A folding propeller has two blades, each turning on a steel pin that a yoke holds from below, and a piece is needed that joins the pins' upper ends so that they don't lean outward at 4,000 rpm. The pins stand 80 mm apart; each ends in a flat shoulder with a spigot of 7.96 mm diameter, 2.7 mm high, and an M6 thread for a button-head screw, and the blade's 16 mm washer turns right under the shoulder's level, to which two posts of the yoke also rise, 21 to 30.5 mm from the middle. The blades pull the two upper ends apart with about 1.3 kN, the space above is open, and 4,000 of these are needed a year.

The piece is a tie in pure tension, so a flat strip is enough: 3 mm 6061-T6, laser-cut and anodised.

The thickness comes from the spigot. At 3 mm the strap stands 0.3 mm above the 2.7 mm spigot, so the M6 screw clamps the strap down on the pin's shoulder and not on the pin's own end.

The eyes are 8 mm, reamed after cutting, which leaves 0.04 mm on the spigots; a laser edge alone would not locate them that closely. Round each eye the strap widens to 18 mm, which covers the blade's 16 mm washer.

Between the eyes it is 14 mm wide, with two 16 x 5 mm slots and a 5 mm hole in the middle. The weakest section is (14 - 5) x 3 = 27 mm², so 1.3 kN gives 48 MPa, far below the alloy's yield.

The part in FreeCAD (millimetres):

```python
"""Blade strap."""

import math

import FreeCAD as App
import Part
from FreeCAD import Vector

YOKE_W = 18
BLADE_PIVOT = 40
STRAP_T = 3
STRAP_EYE = 8


def link(x, pivot, radius, width):
    """Straight bar centred on x, with round ends centred at x +/- pivot."""
    h = width / 2
    dx = pivot - math.sqrt(radius**2 - h**2)
    a = Vector(x - dx, -h, 0)
    b = Vector(x + dx, -h, 0)
    c = Vector(x + dx, h, 0)
    d = Vector(x - dx, h, 0)
    wire = Part.Wire([
        Part.LineSegment(a, b).toShape(),
        Part.Arc(b, Vector(x + pivot + radius, 0, 0), c).toShape(),
        Part.LineSegment(c, d).toShape(),
        Part.Arc(d, Vector(x - pivot - radius, 0, 0), a).toShape(),
    ])
    return Part.Face(wire).extrude(Vector(0, 0, STRAP_T))


strap = link(0, BLADE_PIVOT, YOKE_W / 2, YOKE_W - 4)
for x in (BLADE_PIVOT, -BLADE_PIVOT):
    strap = strap.cut(Part.makeCylinder(STRAP_EYE / 2, STRAP_T, Vector(x, 0, 0)))
for x in (15, -15):
    strap = strap.cut(link(x, (16 - 5) / 2, 5 / 2, 5))
strap = strap.cut(Part.makeCylinder(2.5, STRAP_T))

result = strap
Part.show(result)
```
